Two 5.2 mm cables enter a small actuator side by side under a plastic cover, and users will tug them; this piece is what they lie on. With the cover's front wall and the motor's flat top as datums, the cables run straight back 2.9 mm either side of centre and 3.3 mm up, through a 12.8 mm wide opening that has to be closed beneath them, and a rib of the cover comes down on them from 2.9 to 4.2 mm back, its underside 3.3 mm up beside the cables. The motor's steel stack ends 3.5 mm back with a sharp edge, a notch just under 14 mm wide in the top begins there for the wires, the cover leaves 19 mm of width inside, though from 5.5 mm back two of its screw bosses narrow that to 12.7 mm, and 5,000 are needed a year.

I treat it as the lower jaw of a clamp, with the cover's rib as the upper one. It is glass-filled nylon, because under each cable only 0.65 mm is left and that has to stay stiff. Two round seats hold the lower half of each jacket. Two teeth cross them, 0.35 mm high, one in front of the rib and one behind, so the jacket is bent over three edges and resists a pull.

The pull has to end in metal. A tongue drops 1 mm into the notch right behind the steel stack, with 0.08 mm to spare, so the saddle's share of a tug lands on the stack's end face and not on the cover.

Wings 18 mm wide bridge the notch and keep the saddle from tipping in. The body is 12.6 mm wide to fill the opening, and 7.7 mm long, which carries the jackets clear of the stack's edge.

CAD program (build123d, mm):

```python
"""Cable saddle. The cord grip's lower jaw. Y runs back from the outside of the cover's front wall, and Z up from the motor's flat top. It closes the cover's front wall under the cables, and keeps them off the stack's edge."""

from build123d import *

FRONT_L = 8.5
SHEET = 0.5
STATOR_SHEETS = 44
COVER_FRONT = -27
COVER_DRAFT = 1
CABLE_D, CABLE_X, CABLE_Z, CABLE_PLAY = 5.2, 2.9, 3.3, 0.05
SADDLE_W, SADDLE_L, SADDLE_PLAY, SADDLE_TEETH, SADDLE_TOOTH = 12.6, 7.7, 0.08, (1.7, 4.6), (0.8, 0.35)
WING_W, WING_FROM, WING_TO, TONGUE_W, TONGUE_H = 18, 1.75, 5.35, 13.4, 1  # wings bridge the notch behind the steel stack, and a tongue drops into it
STACK_L = STATOR_SHEETS * SHEET
STACK_FRONT = -FRONT_L
STACK_BACK = STACK_FRONT - STACK_L


def cable_ways(y, lift):
    """Both cables' sections, so far above their place."""
    with BuildSketch(Plane.XZ.offset(-y)) as ways:
        with Locations((CABLE_X, CABLE_Z + lift), (-CABLE_X, CABLE_Z + lift)):
            Circle(CABLE_D / 2 + CABLE_PLAY)
    return ways.sketch


tongue = COVER_FRONT - STACK_BACK + SADDLE_PLAY
with BuildPart() as seats:
    extrude(cable_ways(-1, 0), -SADDLE_L - 2)
    with BuildSketch():
        with Locations(*[(0, y) for y in SADDLE_TEETH]):
            Rectangle(WING_W, SADDLE_TOOTH[0], align=(Align.CENTER, Align.MIN))
    extrude(amount=CABLE_Z, mode=Mode.SUBTRACT)
    extrude(cable_ways(-1, SADDLE_TOOTH[1]), -SADDLE_L - 2)
with BuildPart() as saddle:
    with BuildSketch():
        Rectangle(SADDLE_W, SADDLE_L, align=(Align.CENTER, Align.MIN))
        with Locations((0, WING_FROM)):
            RectangleRounded(WING_W, WING_TO - WING_FROM, 0.5, align=(Align.CENTER, Align.MIN))
    extrude(amount=CABLE_Z, taper=COVER_DRAFT)
    with BuildSketch():
        with Locations((0, tongue)):
            Rectangle(TONGUE_W, WING_TO - tongue, align=(Align.CENTER, Align.MIN))
    extrude(amount=-TONGUE_H, taper=5 * COVER_DRAFT)
    add(seats.part, mode=Mode.SUBTRACT)

result = saddle.part
```
